- Closes the right side of a robot's head and comes off to reach the cameras and the neck drive's screws.
- Its neighbour is the head's middle band, whose flat edge lies 48 mm from the head's centre. This edge is an egg shape about 190 mm deep and 245 mm high.
- Four M3 inserts are set in that edge. From the head's centre, with x backward and z up, they are at (−79, 27), (14, 102), (75, 38) and (34, −90) mm.
- It carries only its own weight and the odd knock from a hand.
- The outside is in full view, so it should meet the band without a step.
- Ten a year; dry rooms.

A cover that continues an egg-shaped edge is curved in every direction. Thermoforming or moulding would need a tool, which ten a year do not repay, so it is printed in PA12 and painted white.

The shell starts on the band's own outline and closes to a low dome 33 mm deep. Sharing the outline is what avoids a step at the joint. The wall is nominally 2.6 mm, but the inside is a smaller copy of the outside and not a true offset, so it thins to about 1.8 mm halfway up the dome. That is still enough for a part that carries only itself.

Four bosses, 11 mm across, run from the joint plane out to the dome. Each has a 3.4 mm hole and a 6.5 mm counterbore from outside, which leaves a 3 mm seat just above the band. The M3 screws can then be short, and they clamp solid material instead of pulling on the thin dome. The price is four visible holes; in return the panel comes off with one key.

The model, in build123d:

```python
"""Right panel."""

import functools
from build123d import *

CUT = Mode.SUBTRACT
STANDING = (Align.CENTER, Align.CENTER, Align.MIN)


def facing(origin, z_dir, x_dir=None):
    """A place whose z points out of the work."""
    return Plane(origin=origin, x_dir=x_dir, z_dir=z_dir).location


def pair(size):
    return (-size, size)


CLEARANCE = {2: 2.4, 2.5: 2.9, 3: 3.4, 4: 4.5, 5: 5.5, 6: 6.6}
COUNTERBORE = {2: 4.4, 3: 6.5, 4: 8, 5: 10, 6: 11}
WALL = 2.6
EGG = [(8, 118), (-40, 109), (-72, 83), (-91, 47), (-96, 10), (-88, -30), (-67, -63), (-37, -93), (-7, -116), (14, -126),
       (36, -113), (63, -80), (83, -45), (93, -5), (91, 35), (75, 77), (46, 107)]
EGG_HALF = (94, 122)
BAND_HALF = 48
PANEL_ROWS = [(BAND_HALF, 1), (57, 0.91), (66, 0.77), (74, 0.56), (79, 0.32), (81, 0.1)]
PANEL_SCREWS = [(-79, 27), (14, 102), (75, 38), (34, -90)]
PANEL_SEAT = 3
LUG = 11
PANEL_INSERTS = {s: [facing((x, s * BAND_HALF, z), (0, s, 0)) for x, z in PANEL_SCREWS] for s in pair(1)}


def raised(places, by):
    return [place * Pos(0, 0, by) for place in places]


def disc(d, z0, z1, mode=Mode.ADD):
    with Locations((0, 0, min(z0, z1))):
        Cylinder(d / 2, abs(z1 - z0), align=STANDING, mode=mode)


def holes(places, d, depth, above=0):
    with Locations(*places):
        disc(d, -depth, above, CUT)


def screw_holes(seats, m, grip, head_room=0):
    """Clearance holes under the seats, and counterbores over them."""
    holes(seats, CLEARANCE[m], grip)
    if head_room:
        holes(seats, COUNTERBORE[m], 0, head_room)


def egg_section(y, scale, inset):
    kx, kz = (scale - inset / half for half in EGG_HALF)
    return Face(Wire([Edge.make_spline([Vector(x * kx, y, z * kz) for x, z in EGG], periodic=True)]))


@functools.cache
def panel_form(inset=0):
    with BuildPart() as part:
        loft([egg_section(y - inset * (1.2 - scale), scale, inset * scale) for y, scale in PANEL_ROWS])
    return part.part


@functools.cache
def make_right_panel():
    seats = raised(PANEL_INSERTS[1], PANEL_SEAT)
    with BuildPart() as bosses:
        with Locations(*PANEL_INSERTS[1]):
            disc(LUG, 0, BAND_HALF)
        add(panel_form(WALL / 2), mode=Mode.INTERSECT)
    with BuildPart() as part:
        add(panel_form())
        add(panel_form(WALL), mode=CUT)
        add(bosses.part)
        screw_holes(seats, 3, PANEL_SEAT, BAND_HALF)
    return part.part


result = make_right_panel()
```
